A corrugated conduit with an air hose and a cable runs along the top of a robot's forearm and then loops over the wrist. It needs a support that guides it and sends it off at the right angle.

- Datum: the first of four level bosses on the forearm, x toward the wrist. The bosses are 40 across, with M8 threads at x = 0, 140, 280 and 470.
- Four conduit holders, 54 wide, each held by one M6 screw from below.
- Two holders sit at x = 60 and 345, level with the bosses.
- From x = 522 the conduit rises at 33 degrees. The other two holders sit 75 and 240 up this slope.
- The swinging loop pulls on the last holder with up to 100 N.
- Indoors, with dust and some grease. 500 a year.

A level run and one slope need just one bend, so this is a strip of S235, laser-cut with its holes, bent once on the brake and zinc plated.

It is 80 wide, which gives the 54 mm holders a margin on both sides. The level part is 580 long and starts 58 behind the first boss. The sloping part is 275 long, so 35 remain past the last holder.

The thickness follows from the pull on the end. 100 N square to the slope acts 272 mm from the edge of the last boss, which is 27 Nm. A strip 80 by 4 then sees about 128 MPa, and S235 carries that without a rib.

The inside radius of the bend is 6 mm, one and a half times the thickness. The nearest holes are 52 and 75 mm from the bend, so it doesn't distort them.

The free end stands out under the swinging conduit, where square corners and sharp edges can chafe the conduit or cut a fitter's hand. The four corners therefore get a radius of 10 mm in the laser cut. While the blank is still flat, the edges of its outline are rounded to 1 mm on both faces, and those of the holes are broken by 0.5 mm. Only the free end needs as much as 1 mm, but one radius all round saves a separate job there.

The model, in CadQuery:

```python
"""Conduit rail. Its origin is on the underside where the bend starts, 522 from the first boss.

RAIL_SCREWS and RAIL_BEND count x from the robot's elbow axis, 190 behind that boss.
"""

import math
import cadquery as cq

CLEAR = {3: 3.4, 4: 4.5, 5: 5.5, 6: 6.6, 8: 9, 10: 11, 12: 13.5, 14: 15.5, 16: 17.5, 20: 22}  # ISO 273

RAIL_SCREWS = (190, 330, 470, 660)
RAIL_BEND, RAIL_HOLDERS = 712, (-462, -177, 75, 240)

# A strip that lies on z = 0 along -x, and bends up at x = 0
foot, leg, w, t, angle = 580, 275, 80, 4, 33
radius = 1.5 * t
# Holes (x, y, d) are given in the flat, beyond the bend from its end
holes = [(x - RAIL_BEND, 0, CLEAR[8]) for x in RAIL_SCREWS] + [(x, 0, CLEAR[6]) for x in RAIL_HOLDERS]
CORNER_R, EDGE_R = 10, 1  # of the blank's corners, and of its outline's edges; those of the holes are broken by 0.5, which isn't drawn

sin, cos = math.sin(math.radians(angle)), math.cos(math.radians(angle))
bend_end = ((radius + t) * sin, (radius + t) * (1 - cos))
leg_place = cq.Plane(origin=(bend_end[0], 0, bend_end[1]), xDir=(cos, 0, sin), normal=(-sin, 0, cos))

piece = (
    cq.Workplane("XZ")
    .moveTo(-foot, 0)
    .lineTo(0, 0)
    .tangentArcPoint(bend_end, relative=False)
    .polarLine(leg, angle)
    .polarLine(t, angle + 90)
    .polarLine(leg, angle + 180)
    .tangentArcPoint((0, t), relative=False)
    .lineTo(-foot, t)
    .close()
    .extrude(w / 2, both=True)
)
piece = piece.edges().filter(lambda e: abs(e.Length() - t) < 0.01).fillet(CORNER_R)
# From the two ends the rounding runs on along the sides, since the corners are now smooth
piece = piece.edges("|Y").filter(lambda e: e.Length() < w - 1).fillet(EDGE_R)

for x, y, d in holes:
    place = leg_place if x > 0 else cq.Plane.XY()
    piece = piece.cut(cq.Workplane(place).center(x, y).circle(d / 2).extrude(2 * t, both=True))

result = piece
```
